Cameras and phone brackets screw onto a small raised platform on top of a turning dome. Its datum is the dome's flat top on the turning axis: there the dome is 2.5 mm thick, with a 12.2 mm centre hole and three 2.9 mm holes at radius 10, at 90, 210 and 330°, for 2.6 × 8 thread-forming screws from below, while light slits begin 16.1 mm from the axis. A steel 1/4-20 stud with a hexagonal head, 10 across flats and 3 thick, must have the top of that head at 4.5 mm, and a 29 mm locking wheel seats at 7 mm; the stud carries a 1 kg camera, or a sideways knock of 2.2 N m at the dome, and 30,000 platforms are needed yearly.

The stud must neither turn nor pull out, so I mould ABS round its hexagonal head. That leaves 2.5 mm of plastic over the head and 3 mm beneath it.

The outside is a cone, 31 mm across at the root and 26 at the top. The wide root helps against the knock: spread over the three screws from the root's edge, 2.2 N m pulls the worst one with about 64 N. It also stays clear of the light slits. A 12 mm spigot, 1.5 long, centres the part in the dome.

Between hub and outer wall the underside is cored to a 2.5 mm top, so that the thick middle does not sink the whole face. Screw posts 5.4 mm across tie into the wall with ribs. Their pilots are 6 mm deep, for 5.5 mm of screw. The sprue's scar lies under the locking wheel.

CAD program (CadQuery, mm):

```python
"""Platform."""

from math import cos, radians, tan
import cadquery as cq

WALL = 2.0
FINE_DRAFT = 0.6  # degrees, on ribs, screw posts and pilots
TRIPOD_D = 6.35
TRIPOD_PITCH = 1.27
CASE_SCREW_L = 8
CASE_PILOT = 2.1
DOME = [(53.5, 14), (52.3, 26), (48, 42), (40.3, 57), (30.5, 68)]  # radius and height, rim to top flat
TOP_Z = DOME[-1][1]
TOP_T = 2.5
PLATFORM_R, PLATFORM_TOP_R, PLATFORM_H = 15.5, 13.0, 7.0
SPIGOT_D, SPIGOT_L, PLATFORM_HUB_D, PLATFORM_SCREW_R = 12.0, 1.5, 15.6, 10.0
PLATFORM_ANGLES = (90, 210, 330)
STUD_L, STUD_AF, STUD_HEAD, STUD_NECK, STUD_POINT = 11.5, 10.0, 3.0, 1.9, 0.7
STUD_PROUD = 5.0  # above the seated wheel, which is run up to the 4.5 of ISO 1222 under a camera
WHEEL_Z = 75.0
WHEEL_T = 4.0


def lean(height, angle=FINE_DRAFT):
    return height * tan(radians(angle))


def post(r, d, start, end):
    """A drafted round post or hole along z, r out on x: d across at start, narrower at end."""
    height = abs(end - start)
    direction = cq.Vector(0, 0, 1 if end > start else -1)
    return cq.Workplane(obj=cq.Solid.makeCone(d / 2, d / 2 - lean(height), height, cq.Vector(r, 0, start), direction))


def radial_rib(r0, r1, start, end, thick):
    """A drafted rib along x, hanging from start down to end."""
    plane = cq.Plane(origin=(0, 0, start), xDir=(1, 0, 0), normal=(0, 0, -1))
    return cq.Workplane(plane).center((r0 + r1) / 2, 0).rect(r1 - r0, thick).extrude(start - end, taper=FINE_DRAFT)


def turned(corners):
    """A solid of revolution about z from corners (r, z)."""
    return cq.Workplane("XZ").polyline(corners).close().revolve(360, (0, 0, 0), (0, 1, 0))


STUD_BLANK = round(TRIPOD_D - 0.65 * TRIPOD_PITCH, 2)


def rolled_shank(start, thread, end):
    """A 1/4-20 UNC shank along z; its rolled thread ends in a neck."""
    r, neck = TRIPOD_D / 2, STUD_BLANK / 2
    return turned([(0, start), (neck, start), (neck, thread), (r, thread), (r, end - STUD_POINT), (r - STUD_POINT, end), (0, end)])


def make_stud():
    """The shank points to +z from under the head."""
    head = cq.Workplane("XY", origin=(0, 0, -STUD_HEAD)).polygon(6, STUD_AF / cos(radians(30))).extrude(STUD_HEAD)
    return head.union(rolled_shank(0, STUD_NECK, STUD_L))


PLATFORM_STUD = WHEEL_Z + WHEEL_T + STUD_PROUD - STUD_L - TOP_Z

part = turned([
    (0, -SPIGOT_L), (SPIGOT_D / 2 - 0.4, -SPIGOT_L), (SPIGOT_D / 2 - 0.05, 0.6 - SPIGOT_L), (SPIGOT_D / 2, 0),
    (PLATFORM_HUB_D / 2 - 0.1, 0), (PLATFORM_HUB_D / 2, PLATFORM_STUD), (PLATFORM_TOP_R - 1.3, PLATFORM_STUD), (PLATFORM_R - WALL, 0),
    (PLATFORM_R, 0), (PLATFORM_TOP_R, PLATFORM_H), (0, PLATFORM_H),
]).faces(">Z").edges("%CIRCLE").fillet(0.6)

screw_post = post(PLATFORM_SCREW_R, 5.4, PLATFORM_STUD, 0)
rib = radial_rib(PLATFORM_SCREW_R, PLATFORM_TOP_R + 0.55, PLATFORM_STUD, 0, 4)
pilot = post(PLATFORM_SCREW_R, CASE_PILOT + 0.05, 0, CASE_SCREW_L - TOP_T + 0.5)

for tool in (screw_post, rib):
    for a in PLATFORM_ANGLES:
        part = part.union(tool.rotate((0, 0, 0), (0, 0, 1), a))
for a in PLATFORM_ANGLES:
    part = part.cut(pilot.rotate((0, 0, 0), (0, 0, 1), a))

result = part.cut(make_stud().translate((0, 0, PLATFORM_STUD)))
```
